- Sprung arm that keeps a sanding belt tight and gives way when a tube is pressed into it. It swings 42 degrees inward and 8 outward.
- Datum: pivot axis and the face of the fixed ear below; z up (mm). Inward is counter-clockwise from above.
- Pivot: bush 12 x 14 x 20, from z 0.5.
- Idler axle: M8 at (-77, 101), seated at z -2, with thread up to z 12. Belt load about 120 N at z -32.
- Torsion spring round the pivot: 18.6 inside, from z 6.5 up, closing to 18.2 at full travel. Its 4 mm wire hooks downward at (-15, 33), ending at z 15, and pulls with about 220 N. Its lower leg stays with the fixed ear: it runs straight along y 11.3 to x 33, at z 6.5 to 10.5, and bears on the inward stop's peg.
- Inward stop: 9 peg at (27.6, 17.7).
- Outward stop: buffer 14 wide, 8 high, centred 24.5 out at -20 degrees, its face 8 below that line.
- Grit and steel dust. Yearly number: 4,000.

The belt pulls well below the pivot, so it tries to tip the arm as well as turn it. A hub as long as the 20 mm bush resists that. The hub stands inside the spring: 18 mm outside, it still clears the coil when that closes to 18.2 mm, and it leaves 1.6 to 2 mm of wall round the bush.

Hub, heel and spring anchor stand at different heights, which a die casting in A380 gives in one piece. The bush seat, axle seat and thread are then machined in one set-up, so the idler runs parallel to the pivot.

At the root the arm thins to a 6 mm plate that laps over the fixed ear. A heel of the same thickness reaches 32 mm behind the pivot and meets both stops. Along the beam, pockets from both sides leave a 3.5 mm web.

The spring's hook ends high above that web. A hollow cone rises to it with a hole that narrows upward from 5.3 to 4.7 mm, and a rib ties the cone to the side wall against the 220 N.

The model, in CadQuery:

```python
"""Swing arm. The pivot is the z axis; the fixed ear's face lies at z -45, so heights here are the brief's less 45."""

import math
import cadquery as cq

STOCK = 0.5  # left on cast faces that are machined
ARM_Z, ARM_T, ARM_DRAFT = -47, 14, 1.5
ARM_TOP = ARM_Z + ARM_T
SWING_TIP, SPRING_CONE = (-77, 101), (-15, 33)  # from the pivot
ROOT_Z = -44.5
ROOT_T = 6
ROOT_R = 16.5
BUSH_D = 14
BUSH_L = 20
PIVOT_HUB = 18
HEEL_ANGLE = -12
HEEL_TIP = (29, -5, 3)
SPRING_WIRE = 4


def polar(radius, angle):
    return cq.Vector(radius * math.cos(math.radians(angle)), radius * math.sin(math.radians(angle)), 0)


def level(z):
    return cq.Workplane("XY", origin=(0, 0, z))


def contour(plane, arcs, inset=0):
    """An outline bounded counter-clockwise by arcs (x, y, radius; negative if hollow) and their tangents."""
    arcs = [(cq.Vector(x, y, 0), r - inset) for x, y, r in arcs]
    normals = []
    for (p, r), (q, s) in zip(arcs, arcs[1:] + arcs[:1]):
        way = q - p
        normals.append(math.degrees(math.atan2(way.y, way.x) - math.acos((r - s) / way.Length)))
    outline = plane
    for k, (p, r) in enumerate(arcs):
        before, after = normals[k - 1], normals[k]
        turn = (after - before) % (360 if r > 0 else -360)
        start, middle, end = [(p + polar(r, before + turn * t)).toTuple()[:2] for t in (0, 0.5, 1)]
        outline = outline.lineTo(*start) if k else outline.moveTo(*start)
        outline = outline.threePointArc(middle, end)
    return outline.close()


def peg(x, y, z, d, length, draft):
    """A round boss or pin of diameter d at its root."""
    tip = d / 2 - length * math.tan(math.radians(draft))
    return cq.Solid.makeCone(d / 2, tip, length, cq.Vector(x, y, z), cq.Vector(0, 0, 1))


def cored(z, sketch, depth, draft=4):
    """A cast pocket with a rounded floor."""
    pocket = level(z).placeSketch(sketch).extrude(depth, taper=draft)
    return pocket.faces(">Z" if depth > 0 else "<Z").edges().fillet(0.8)


def tip_pocket(heading):
    """Coring under an arm's tip, round the axle's boss"""
    radius, depth, mouth = 8.2, 8 + STOCK, 1.5
    floor = mouth - depth * math.tan(math.radians(3))

    def turned(left, right, angle, axis):
        section = [
            (radius - left * mouth, 0),
            (radius + right * mouth, 0),
            (radius + right * floor, depth),
            (radius - left * floor, depth),
        ]
        return cq.Workplane("XZ").polyline(section).close().revolve(angle, (axis, 0), (axis, 1))

    pocket = (
        turned(1, 1, 140, 0)
        .union(turned(1, 0, 180, radius))
        .union(turned(0, 1, 180, radius).rotate((0, 0, 0), (0, 0, 1), 140))
        .faces(">Z").edges().fillet(0.8)
    )
    return pocket.rotate((0, 0, 0), (0, 0, 1), heading + 20).translate((*SWING_TIP, ARM_Z - STOCK))


def swing_arm_plan(plane, inset=0):
    return contour(plane, [(0, 0, ROOT_R), (-47, 76, 35.5), (*SWING_TIP, 12.5), (-50, 77, -4)], inset)


# I-section: pockets from above and below
pocket = (
    cq.Sketch()
    .face(swing_arm_plan(level(0), 4.5).val())
    .polygon([(-65, 120), (-65, 8), (20, 28), (20, 120), (-65, 120)], mode="i")
    .vertices("<X or >(4,-17,0)")
    .fillet(2.5)
)
arm = (
    swing_arm_plan(level(ARM_Z))
    .extrude(ARM_T, taper=ARM_DRAFT)
    .cut(cored(ARM_TOP, pocket, -4.5))
    .cut(cored(ARM_Z, pocket, 6))
)

# seat of the spring
rib = (  # rib that ties the cone to the wall
    cq.Workplane("XY", origin=(*SPRING_CONE, ARM_TOP - 5))
    .transformed(rotate=(0, 0, 200))
    .center(9, 0)
    .rect(8, 2.4)
    .extrude(4.5, taper=5)
)
arm = (
    arm.union(peg(*SPRING_CONE, ARM_TOP - 5, 17, 14.5, 17))
    .union(rib)
    .union(peg(-34, 80, ARM_TOP - 4.5, 6, 0.3, 10))  # ejector pad
    .cut(peg(*SPRING_CONE, ARM_Z + 6, 11.5, 9, 15))
    .cut(peg(*SPRING_CONE, ARM_TOP, SPRING_WIRE + 1.4, 10, 2))
    .cut(peg(0, 0, ARM_Z, 42, ROOT_Z - ARM_Z, 5))  # lap over the fixed arm's ear
)

# room for the spring's coil and leg
room = ROOT_Z + ROOT_T - ARM_TOP
coil = contour(level(ARM_TOP), [(0, 0, 14), (18, -6, 6), (18, 22, 3), (-17, 15, 2)]).extrude(room, taper=3)
leg = level(ARM_TOP).center(9.5, -9.5).rect(21, 19).extrude(room, taper=3)
arm = arm.cut(coil).cut(leg)

# The finger behind the pivot, which swings between the buffer and the stop peg
heel = (
    contour(level(ROOT_Z), [(5, *HEEL_TIP[1:]), HEEL_TIP, (5, 9, 3)])
    .extrude(ROOT_T, taper=ARM_DRAFT)
    .rotate((0, 0, 0), (0, 0, 1), HEEL_ANGLE)
)
arm = arm.union(heel).union(peg(0, 0, ROOT_Z + ROOT_T, PIVOT_HUB, BUSH_L - ROOT_T, ARM_DRAFT))  # the hub stands inside the spring

arm = arm.cut(tip_pocket(0)).cut(tip_pocket(180))

# the shallow window in the inner flank
out, along = polar(1, 200), polar(1, 110)
swing_window = cq.Plane(
    origin=out * ROOT_R + along * 12 + cq.Vector(0, 0, ARM_TOP - 5.5), xDir=along, normal=out
)
window = (
    cq.Workplane(swing_window)
    .placeSketch(cq.Sketch().rect(16, 6).vertices().fillet(1))
    .extrude(-1.2, taper=28)
)
arm = arm.cut(window)

# bores, with a cone at the mouth of the bush's seat
arm = (
    arm.cut(peg(0, 0, ROOT_Z, BUSH_D + 0.7, 2.5, 20))
    .copyWorkplane(level(ROOT_Z + BUSH_L))
    .pushPoints([(0, 0)])
    .hole(BUSH_D)
    .pushPoints([SWING_TIP])
    .hole(8)  # M8
)

result = arm
```
